This hub sits on a stepper's shaft and drives a sliding disc, which in turn drives a ball screw. All distances are from the motor's mounting face.
- Shaft: 4.99 mm diameter, 18 long, with a flat 0.5 deep over its outer 15 mm.
- The motor's pilot stands up to 2 mm and does not turn.
- The disc's near face lies at 12.25 mm. Its tenon, 4.44 wide, 12.5 long and 2.5 high, points back at the motor, and the disc must slide along it.
- From 7 mm outwards an 18 mm bore surrounds the hub, up to 0.25 mm off centre.
- Torque 0.45 N m at stall, reversing, at up to 1,200 rpm.
- Dealers exchange motors, so it must come off and go back without damage to the shaft.
- 2,000 a year.

With 10.25 mm between pilot and disc, the hub can be 9 mm long: 1 mm clear of the pilot and 0.25 mm clear of the disc. At 17 mm across it keeps 0.5 mm to the surrounding bore, or 0.25 at the worst offset; the clamp screw's head comes about 0.1 mm nearer.

It is turned and reamed from 7075-T6, then slotted and slit. A clamp suits repeated removal better than a set screw, which would bruise the shaft. The slit passes the 5 mm bore and leaves a 4 mm hinge. One M2.5 at 1.2 N m pulls about 2.4 kN, and the lever of 11.5 to 6.5 mm makes that 4.2 kN on the shaft. At friction 0.12 it holds about 2.5 N m, over five times the stall torque.

The disc's slot runs right across the face, 4.5 mm wide and 2.5 deep, with 0.3 mm chamfers that lead the tenon in. It ends just above the clamp screw's counterbore.

The part in FreeCAD (millimetres):

```python
"""Coupling hub. It clamps the motor's shaft, and has the slot for the disc across its face.

z = 0 is its end toward the motor, 3 mm out from the motor's mounting face; z points away from the motor."""

import FreeCAD as App
import Part
from FreeCAD import Vector

CLEAR = {2: 2.4, 2.5: 2.9, 3: 3.4, 4: 4.5, 5: 5.5}  # clearance holes
LEAD_IN = 0.3  # chamfer at the mouth of seats and bores
COUPLING_CHAMFER = 0.5
SLIT = 0.6
CLAMP_HINGE = 4  # the long slit runs on past the bore and leaves a hinge
CLAMP_SINK_D = 5.3
DISC_D = 17
WAY_W = 4.5
TENON_H = 2.5
MOTOR_HUB_L = 9
HUB_CLAMP_X, HUB_CLAMP_END, HUB_CLAMP_SEAT = -5, 3.8, 2.4
SHAFT_D = 5


def mirrored(half):
    """The corners (x, z) of an outline, from those of its right half."""
    return half + [(-x, z) for x, z in reversed(half)]


def outline(corners, y=0):
    """A face across y, through corners (x, z)."""
    points = [Vector(x, y, z) for x, z in corners]
    return Part.Face(Part.makePolygon(points + points[:1]))


def turned(corners):
    """A solid of revolution about z, from corners (r, z)."""
    return outline(corners).revolve(Vector(0, 0, 0), Vector(0, 0, 1), 360)


HUB_SCREW = Vector(HUB_CLAMP_X, HUB_CLAMP_SEAT, HUB_CLAMP_END)


def clamp_cuts(screw, d, length):
    """A clamp's counterbore, which is open to the side, its clearance hole and thread, and its long slit."""
    along = Vector(0, 1, 0)
    sink = Part.makeCylinder(CLAMP_SINK_D / 2, d / 2, screw, along)
    side = Part.makeBox(d / 2, d / 2, CLAMP_SINK_D, screw - Vector(d / 2, 0, CLAMP_SINK_D / 2))
    clearance = Part.makeCylinder(CLEAR[2.5] / 2, screw.y, screw, -along)
    thread = Part.makeCylinder(2.5 / 2, d, screw, -along)
    slit = Part.makeBox(d, SLIT, length, Vector(d / 2 - CLAMP_HINGE - d, -SLIT / 2, 0))
    return sink.multiFuse([side, clearance, thread, slit]).removeSplitter()


r, c, bore = DISC_D / 2, COUPLING_CHAMFER, SHAFT_D / 2
way = [(WAY_W / 2, MOTOR_HUB_L - TENON_H), (WAY_W / 2, MOTOR_HUB_L - LEAD_IN), (WAY_W / 2 + LEAD_IN, MOTOR_HUB_L)]
hub = turned([(bore + LEAD_IN, 0), (r - c, 0), (r, c), (r, MOTOR_HUB_L - c), (r - c, MOTOR_HUB_L), (bore, MOTOR_HUB_L), (bore, LEAD_IN)])
hub = hub.cut(outline(mirrored(way), -DISC_D).extrude(Vector(0, 2 * DISC_D, 0)))
hub = hub.cut(clamp_cuts(HUB_SCREW, DISC_D, MOTOR_HUB_L))

result = hub.removeSplitter()
Part.show(result)
```
